At each end of the circuit in a handset for three AAA cells, one cell must be joined to a wire and kept in contact while a child shakes the toy; the current stays under 40 mA. The bay's end walls are 53.8 mm apart and the cells 43.5 to 44.5 mm long, with their axes 5.3 mm below the bay's roof and 10.8 mm from each other; ribs stop a cell's shoulder 5.2 mm, or its base 4.3 mm, from the wall. The part slides up into a 1.1 mm gap behind lips on the wall, and a 1.2 × 2.8 mm hole through the 1.5 mm roof leads to the wire; 200,000 a year serve both polarities.

A coil spring would need a separate plate and a joint to it. One strip of spring steel, 0.25 mm thick, stamped and folded, is plate, spring and terminal together, and nickel plating keeps its surface conducting.

The plate is 9.4 mm wide, so it stays clear of the next cell's contact, and lies flat on the wall behind the lips. It is glued there, for it is loose in the 1.1 mm gap and would else drop out with the cells. From its lower edge a leaf, 4 mm wide, folds back through 150 degrees at a 1.2 mm inside radius and rises to the cell's axis. Its free tip stands about 5.5 mm from the wall. A cell between two such leaves leaves 4.65 to 5.15 mm at each end, so each is pressed back by 0.3 to 0.8 mm with the shortest or longest cell. The same form touches a pip or a flat base.

A tab 2.4 mm wide and 3 mm high passes the roof and leaves 1.4 mm above it for solder.

CAD program (build123d, mm):

```python
"""End contact. The bay's end wall is x = 0, and z points up from the plate's top edge, which stands 0.1 mm under the roof."""

from math import cos, radians, sin
from build123d import *

def polar(r, angle, centre=(0, 0)):
    return centre[0] + r * cos(radians(angle)), centre[1] + r * sin(radians(angle))


AAA_PITCH = 10.8
CONTACT_T, CONTACT_R, CONTACT_FOLD, CONTACT_LEAF = 0.25, 1.2, 150, (4, 5.5)  # a cell presses each leaf back by 0.3 to 0.8
CONTACT_H, CONTACT_TAB, CONTACT_PLAY = 8.9, (2.4, 3), 1.4
cells = 1
tab = True

centre, (wide, long) = (CONTACT_R + CONTACT_T, -CONTACT_H), CONTACT_LEAF
arc = lambda r: [polar(r, 180 + CONTACT_FOLD * k / 2, centre) for k in range(3)]
tip = lambda r: polar(long, 270 + CONTACT_FOLD, arc(r)[2])
inner, outer = CONTACT_R, CONTACT_R + CONTACT_T
with BuildPart() as contact:
    Box(CONTACT_T, cells * AAA_PITCH - CONTACT_PLAY, CONTACT_H - 1, align=(Align.MIN, Align.CENTER, Align.MAX))
    if tab:
        Box(CONTACT_T, *CONTACT_TAB, align=(Align.MIN, Align.CENTER, Align.MIN))
    for k in range(cells):
        with BuildSketch(Plane.XZ.offset((k - (cells - 1) / 2) * AAA_PITCH)):
            with BuildLine():
                Polyline(arc(inner)[0], (CONTACT_T, -1), (0, -1), arc(outer)[0])
                ThreePointArc(*arc(outer))
                Polyline(arc(outer)[2], tip(outer), tip(inner), arc(inner)[2])
                ThreePointArc(*arc(inner))
            make_face()
        extrude(amount=wide / 2, both=True)

result = contact.part
```
